- Core ring of a robot joint: holds ring gear, stator and output bearing, and passes their torque to the front cover.
- z from the output face; mm.
- Front cover: flat at z 4.5; ten M2.5 on a 75 circle from 18°; 4 mm dowels on that circle at 0° and 144°, 8 long, set in this ring and 2.6 proud of it.
- Bearing: steel, 66 outside, z 2.2 to 10.2, its front 2.3 in the cover.
- Ring gear: steel, 76.05 outside, z 11.8 to 24.5; round-ended keys 2 wide, z 13.5 to 23.5, at 90° and 270°, 0.8 proud, already fitted. A 1.2 thick ring follows.
- Stator: bore 80, z 10.7 to 24.7, bonded; round tab 3.8 wide at 180°, centred at radius 41.25.
- Link board: bore 82.2, back face at z 7.3.
- Peak for a second: 108 N m from the gear, 12 from the stator. Runs 50 K warm.
- 1,500 a year.

Gear and stator leave this ring a wall of only 1.95 between a 76 bore and a 79.9 outside, and the full 120 N m passes through it.

Each key pushes with 108 / 0.038 / 2 = 1,420 N on a flank of 0.8 × 8, which is 222 MPa. That calls for 7075-T6. The blank is turned from tube, then drilled, and the keyways are slotted.

The keyways are open to the rear, so the gear goes in with its keys on. They end in 2.5 cross-holes at z 13.2, and leave 0.95 of wall.

The bearing's seat is 65.96, a grip of 0.04. Aluminium outgrows steel there by about 0.036 at 50 K, which leaves 0.004. The tolerances of seat and bearing can use that up, so the bearing is also set with retaining compound, which holds it when warm. A lip 1.6 thick parts bearing and gear.

Outside, a shoulder at z 7.3 stops the link board and one at z 10.7 the stator. A 0.7 deep groove takes the stator's tab.

The part in CadQuery (millimetres):

```python
"""Stator seat."""

from math import cos, hypot, radians, sin
import cadquery as cq

BREAK, EDGE, LEAD_IN = 0.2, 0.3, 0.5
SLIP = 0.04
PRESS = 0.04
INNER_PCD, INNER_COUNT, INNER_START = 75, 10, 18
CASE_THREAD = 2.5
CASE_THREAD_DEPTH = 5.4
PITCH = {2: 0.4, 2.5: 0.45, 3: 0.5, 4: 0.7, 5: 0.8}  # ISO metric coarse
REAM_STOCK, REAM_SHORT = 0.2, 0.5  # a dowel's hole is drilled so much narrower, and so much deeper
BOSS_D = 82
Z_BOSS = 4.5
SEAT_DOWEL_D, SEAT_DOWEL_L, SEAT_DOWEL_PROUD, SEAT_DOWEL_ANGLES = 4, 8, 2.6, (0, 144)  # they place the seat, and take what the screws' friction leaves of the peak torque
OUTPUT_BEARING = (50, 66, 8)
Z_BEARING = 2.2
Z_BEARING_END = Z_BEARING + OUTPUT_BEARING[2]
SEAT_LIP_D, SEAT_LIP_T, LIP_FILLET = 62, 1.6, 0.4
RING_D = 76
Z_RING = Z_BEARING_END + SEAT_LIP_T
KEY_W = 2
KEYWAY_DEPTH = 1
RUN_OUT_D, Z_RUN_OUT = 2.5, 13.2  # where the seat's open keyways end
STATOR_ID = 80
SHEET_T = 0.35
SHEETS = 40
TOOTH_W = 3.6
STACK_L, Z_STATOR = SHEETS * SHEET_T, 10.7
SEAT_SHOULDER_D, Z_SEAT_END, STATOR_BOND = 83.4, 26.2, 0.1
TAB_ANGLE = 180
TAB_GROOVE_D = 4
TAB_GROOVE_DEPTH = 0.7
COAT_T = 0.2
WIRE_D = 0.8
COIL_LAYERS = 2
COIL_WINDOW = (TOOTH_W + 2 * COAT_T, STACK_L + 1.2)
Z_COIL = Z_STATOR + STACK_L / 2
Z_COIL_FRONT = Z_COIL - COIL_WINDOW[1] / 2 - COIL_LAYERS * WIRE_D
THERMISTOR = (1.4, 2, 1.2)
Z_LINK_BACK = Z_COIL_FRONT - THERMISTOR[2]


def polar(r, angle):
    return r * cos(radians(angle)), r * sin(radians(angle))


def around(count, start=0):
    return [start + 360 * k / count for k in range(count)]


INNER_SCREWS = [polar(INNER_PCD / 2, a) for a in around(INNER_COUNT, INNER_START)]
SEAT_DOWELS = [polar(INNER_PCD / 2, a) for a in SEAT_DOWEL_ANGLES]
TAB = polar((STATOR_ID - STATOR_BOND + TAB_GROOVE_D) / 2 - TAB_GROOVE_DEPTH, TAB_ANGLE)


def level(z):
    return cq.Workplane("XY", origin=(0, 0, z))


def broken(profile):
    """The corners (r, z) of a turned profile; a third number chamfers that corner."""
    points = []
    for before, (r, z, *size), after in zip(profile[-1:] + profile, profile, profile[1:] + profile[:1]):
        if not size:
            points.append((r, z))
            continue
        for other in (before, after):
            share = size[0] / hypot(other[0] - r, other[1] - z)
            points.append((r + (other[0] - r) * share, z + (other[1] - z) * share))
    return points


def turned(profile):
    return cq.Workplane("XZ").polyline(broken(profile)).close().revolve(360, (0, 0, 0), (0, 1, 0))


def drilled_depth(size, depth):
    """A blind thread is drilled a good one and a half pitches deeper."""
    return round(depth + 1.5 * PITCH[size] + 0.05, 1)


def blind_thread(size, depth, mouth=0.2):
    """The room of a countersunk, tapped hole with a flat floor, running up from the origin."""
    core, floor = (size - PITCH[size]) / 2, drilled_depth(size, depth)
    return turned([(0, 0), (size / 2 + mouth, 0), (size / 2, mouth), (size / 2, depth), (core, depth), (core, floor), (0, floor)])


def dowel_hole(d, depth):
    """The room of a reamed hole with a lead-in and a flat floor, running up from the origin."""
    pilot, floor = (d - REAM_STOCK) / 2, depth + REAM_SHORT
    return turned([(0, 0), (d / 2 + BREAK, 0), (d / 2, BREAK), (d / 2, depth), (pilot, depth), (pilot, floor), (0, floor)])


SEAT_DOWEL_DEPTH = SEAT_DOWEL_L - SEAT_DOWEL_PROUD + BREAK
BEARING_SEAT_R, STATOR_SEAT_R = (OUTPUT_BEARING[1] - PRESS) / 2, (STATOR_ID - STATOR_BOND) / 2  # 50 K warmer, 0.004 of the bearing's grip is left at nominal sizes; retaining compound does the rest
SEAT_PROFILE = [
    (BEARING_SEAT_R, Z_BOSS, EDGE), (BOSS_D / 2, Z_BOSS, EDGE), (BOSS_D / 2, Z_LINK_BACK), (SEAT_SHOULDER_D / 2, Z_LINK_BACK), (SEAT_SHOULDER_D / 2, Z_STATOR),
    (STATOR_SEAT_R, Z_STATOR), (STATOR_SEAT_R, Z_SEAT_END, LEAD_IN), (RING_D / 2, Z_SEAT_END, LEAD_IN), (RING_D / 2, Z_RING), (SEAT_LIP_D / 2, Z_RING),
    (SEAT_LIP_D / 2, Z_BEARING_END), (BEARING_SEAT_R, Z_BEARING_END)]


def seat_keyways():
    """Both keyways, open to the rear, so that the keys clock the ring as it goes in."""
    slots = level(Z_RUN_OUT).rect(KEY_W + SLIP, RING_D + 2 * KEYWAY_DEPTH).extrude(Z_SEAT_END - Z_RUN_OUT)
    run_outs = cq.Workplane("XZ").center(0, Z_RUN_OUT).circle(RUN_OUT_D / 2).extrude(STATOR_ID / 2, both=True)
    return slots, run_outs


seat = (
    turned(SEAT_PROFILE)
    .edges("%CIRCLE")
    .filter(lambda e: hypot(e.radius() - BEARING_SEAT_R, e.Center().z - Z_BEARING_END) < 1e-4)
    .fillet(LIP_FILLET)
)

screw_hole = blind_thread(CASE_THREAD, CASE_THREAD_DEPTH, 0.1)
for x, y in INNER_SCREWS:
    seat = seat.cut(screw_hole.translate((x, y, Z_BOSS)))

pin_hole = dowel_hole(SEAT_DOWEL_D, SEAT_DOWEL_DEPTH)
for x, y in SEAT_DOWELS:
    seat = seat.cut(pin_hole.translate((x, y, Z_BOSS)))

for keyway in seat_keyways():
    seat = seat.cut(keyway)

seat = seat.cut(level(Z_STATOR).center(*TAB).circle(TAB_GROOVE_D / 2).extrude(Z_SEAT_END - Z_STATOR))

result = seat
```
